A drive pinion sits on the 32 mm output shaft of a reducer. This part keeps it there and also supports its free end. Take the floor of the pinion's end recess as zero, outward positive. The recess is 42 mm across and 7 mm deep. The shaft ends at −1 mm and has an M12 thread, 26 mm deep. A ball bearing of 30 × 62 × 16 mm sits in the case wall with its inner end at 10 mm; the wall behind it is solid from 27 mm on. The middle of the teeth is at −10 mm and the reducer's own front bearing at −63.5 mm. The teeth push sideways with 8.2 kN at starts, at up to 150 rpm in oil. The pinion must run true. 300 a year.

One turned piece of C45 does both jobs: a pilot in the pinion and a journal in the bearing. The pilot is 41.98 mm and the journal 30.01 mm. Both are ground in one setting, since any offset between them would force the pinion out of line.

One M12 screw through the middle pulls the piece against the recess floor. The shaft ends 1 mm lower, so the force clamps the pinion and not the shaft's end. The wall leaves only 1 mm beyond the journal's end at 26 mm, so the screw's 12 mm head sinks into a counterbore 13 mm deep. That still leaves 5 mm of journal round it.

A 36 mm shoulder at 10 mm stops the bearing's inner ring. The bearing takes 8.2 × 53.5/81.5 = 5.4 kN. At the shoulder, 8 mm from its middle, that bends the journal with about 17 MPa.

The model, in FreeCAD:

```python
"""End plate."""

import FreeCAD as App
import Part
from FreeCAD import Vector

CLEARANCE = {3: 3.4, 4: 4.5, 5: 5.5, 6: 6.6, 8: 9, 10: 11, 12: 13.5}
COUNTERBORE = {4: 8, 5: 10, 6: 11, 8: 14, 10: 18, 12: 20}
EDGE, LEAD_IN = 0.5, 1  # chamfers
BALL_FIT = 0.01
B6206 = (30, 62, 16)
GEAR_X = 174
GEAR_W = 32
PINION_X = 148
PINION_RECESS = (42, 7)
BOSS_X = 210
STUB_SHOULDER = 36
Z = Vector(0, 0, 1)


def chamfered(corners):
    """A half section, (radius, z) from corners (diameter, z) or (diameter, z, chamfer)."""
    plain, points = [Vector(c[0] / 2, 0, c[1]) for c in corners], []
    for k, corner in enumerate(corners):
        if len(corner) == 3:
            for other in (plain[k - 1], plain[(k + 1) % len(plain)]):
                points.append(plain[k] + (other - plain[k]).normalize() * corner[2])
        else:
            points.append(plain[k])
    return points


def section(corners):
    points = chamfered(corners)
    return Part.Face(Part.makePolygon(points + points[:1]))


PINION_L = GEAR_X + GEAR_W + 1 - PINION_X
PINION_FLOOR = PINION_L - PINION_RECESS[1]
END_PLATE_X = PINION_X + PINION_FLOOR
STUB_PILOT, STUB_PILOT_L = PINION_RECESS[0] - 2 * BALL_FIT, PINION_RECESS[1] + 1
STUB_JOURNAL, STUB_Z = B6206[0] + BALL_FIT, BOSS_X - END_PLATE_X
STUB_L = STUB_Z + B6206[2]
STUB_HOLE, STUB_HOLE_HEAD = 12, 13  # screw size, counterbore depth


def end_plate_section(stock=0):
    """Pilot in the pinion, shoulder and journal; stock is left for grinding."""
    pilot, journal = STUB_PILOT + 2 * stock, STUB_JOURNAL + 2 * stock
    return [
        (0, 0),
        (pilot, 0, EDGE + stock),
        (pilot, STUB_PILOT_L),
        (STUB_SHOULDER, STUB_PILOT_L),
        (STUB_SHOULDER, STUB_Z),
        (journal, STUB_Z),
        (journal, STUB_L, LEAD_IN + stock),
        (0, STUB_L),
    ]


def make_end_plate():
    # holds the pinion on the reducer's shaft, and carries it in a bearing of the outer wall
    plate = section(end_plate_section()).revolve(Vector(0, 0, 0), Z, 360)
    hole = Part.makeCylinder(CLEARANCE[STUB_HOLE] / 2, STUB_L)
    head = Part.makeCylinder(COUNTERBORE[STUB_HOLE] / 2, STUB_HOLE_HEAD, Vector(0, 0, STUB_L - STUB_HOLE_HEAD))
    return plate.cut(hole).cut(head).removeSplitter()


result = make_end_plate()
Part.show(result)
```
